- Gripping face for a slim tong finger that picks up small parts and glassware in a hot cell.
- Distances run from the finger's knuckle pin toward its tip.
- The finger's flat face runs from 57 to 80 mm. It narrows from 16.9 mm wide to 12 mm at the tip.
- A 4 mm hole comes through the finger at 64 mm, for pushing off a worn pad.
- When the tong is shut, the two bare faces stand about 4 mm apart, and the pads must meet.
- Grip: 50 N on each pad.
- Gamma radiation and wash-down; pads are replaced when worn.
- Two fingers to a tong, 40 pads a year.

A pad that gets replaced should be cheap, so this is a plain rectangle cut by laser from 2 mm sheet and glued on. Two of them fill the 4 mm between the shut fingers. EPDM stands radiation and washing better than most rubbers.

It runs from 58 to 79 mm, which leaves 1 mm of steel at the tip to guard the edge. The width of 11 mm is set by the narrow end: there the finger is 12.2 mm wide, so 0.6 mm remains on each side. The 2 mm corner radii leave no sharp corner to peel.

The pad covers the 4 mm hole completely, so a pin pushed through from behind lifts it off. At 50 N the pressure over its 228 mm² is about 0.2 MPa, which is mild for the rubber.

The part in build123d (millimetres):

```python
"""Finger pad."""

import math
from build123d import *

PAD_T = 2
TONGS = {"left": dict(finger="Finger", pad="Finger pad", span=(58, 79), width=11), "right": dict(finger="Broad jaw", pad="Jaw pad", span=(7, 58), width=31)}


def sin(a):
    return math.sin(math.radians(a))


def cos(a):
    return math.cos(math.radians(a))


def polar(r, a, *rest):
    return (r * cos(a), r * sin(a), *rest)


def around(*circles):
    """The face inside a string laid anticlockwise round circles (x, y, r); r is 0 at a sharp corner and negative at a hollow one."""
    runs = []
    for (x0, y0, r0), (x1, y1, r1) in zip(circles, circles[1:] + circles[:1]):
        out = math.degrees(math.atan2(y1 - y0, x1 - x0) - math.acos((r0 - r1) / math.hypot(x1 - x0, y1 - y0)))
        runs.append((Vector(x0, y0) + polar(r0, out), Vector(x1, y1) + polar(r1, out)))
    edges = []
    for (start, end), (following, _) in zip(runs, runs[1:] + runs[:1]):
        edges.append(Edge.make_line(start, end))
        if (following - end).length > 1e-6:
            edges.append(Edge.make_tangent_arc(end, end - start, following))
    return Face(Wire(edges))


def oblong(x0, x1, y0, y1, r=0):
    return around((x0 + r, y0 + r, r), (x1 - r, y0 + r, r), (x1 - r, y1 - r, r), (x0 + r, y1 - r, r))


def slab(face, start, end, plane=Plane.XY, mode=Mode.ADD):
    """Extrudes a face drawn on a plane between two heights above it."""
    extrude(plane.offset(start) * face, end - start, dir=plane.z_dir, mode=mode)


unit = "left"

half = TONGS[unit]["width"] / 2
with BuildPart() as pad:
    slab(oblong(*TONGS[unit]["span"], -half, half, 2), 0, PAD_T)

result = pad.part
```
